Wanted: a spring that shuts the hinged rain cover of a car charger's outlet.

- The cover turns 105° about a Ø3 pin that carries a Ø5 sleeve, 24 long.
- Room round the pin: Ø8.2, between cheeks 25 apart.
- Fixed side: a ledge 3.9 mm below the pin's axis, near one cheek, reaching from 4.7 to 7.7 mm behind the axis.
- Moving side: a Ø1.5 eye in the cover near the other cheek, 11 mm below the axis and 3.2 behind it.
- Torque: at least 45 N mm with the cover shut, to press its seal; at most 150 N mm when open.
- Rain and road salt, −25 to +50 °C.
- 14,600 openings in ten years.
- 20,000 a year.

A torsion coil round the pin fits the room and pushes both sides directly. I coil it from 1.1 mm stainless spring wire, which needs no coating against salt.

The mean diameter is 6.7, so the outside is 7.8. There are 19.75 turns, which keep the rate low: 190,000 × 1.1⁴ / (64 × 6.7 × 19.75) = 33 N mm per radian. The spring is coiled with its long leg 100° past where it sits with the cover shut, on the side away from opening. That gives 57 N mm shut and 117 N mm open. Stress when open is about 1,020 MPa, curvature included. Half the turns with the same closing torque would reach some 1,550 MPa, too much for repeated opening.

The pitch of 1.15 leaves 0.05 between turns, room for the 0.3 turn added on opening. The coil then shrinks to 5.5 inside and still clears the sleeve.

One leg, 7.3 long, lies on the ledge. The other, 13 long, passes through the eye and ends about 1 beyond it.

CAD program (CadQuery, mm):

```python
"""Flap spring, drawn as it sits with the cover shut.

Coil it unwound by 100 degrees from this shape: 19.47 turns of 6.8 mean diameter.
The origin is on the pin's axis, where the coil starts at the ledge's end.
X points down, Y to the front and Z along the pin toward the eye.
"""

import cadquery as cq

WIRE = 1.1
COIL_D = 6.7
COIL_TURNS = 19.75
COIL_PITCH = 1.15
SHORT_LEG = 7.3
LONG_LEG = 13

coil = cq.Wire.makeHelix(COIL_PITCH, COIL_TURNS * COIL_PITCH, COIL_D / 2).Edges()[0]
start, end = coil.startPoint(), coil.endPoint()
leg = cq.Edge.makeLine(start - cq.Vector(0, SHORT_LEG, 0), start)
long_leg = cq.Edge.makeLine(end, end + cq.Vector(LONG_LEG, 0, 0))
path = cq.Wire.assembleEdges([leg, coil, long_leg])

result = (
    cq.Workplane("ZX", origin=leg.startPoint().toTuple())
    .circle(WIRE / 2)
    .sweep(path, isFrenet=True, transition="transformed")
)
```
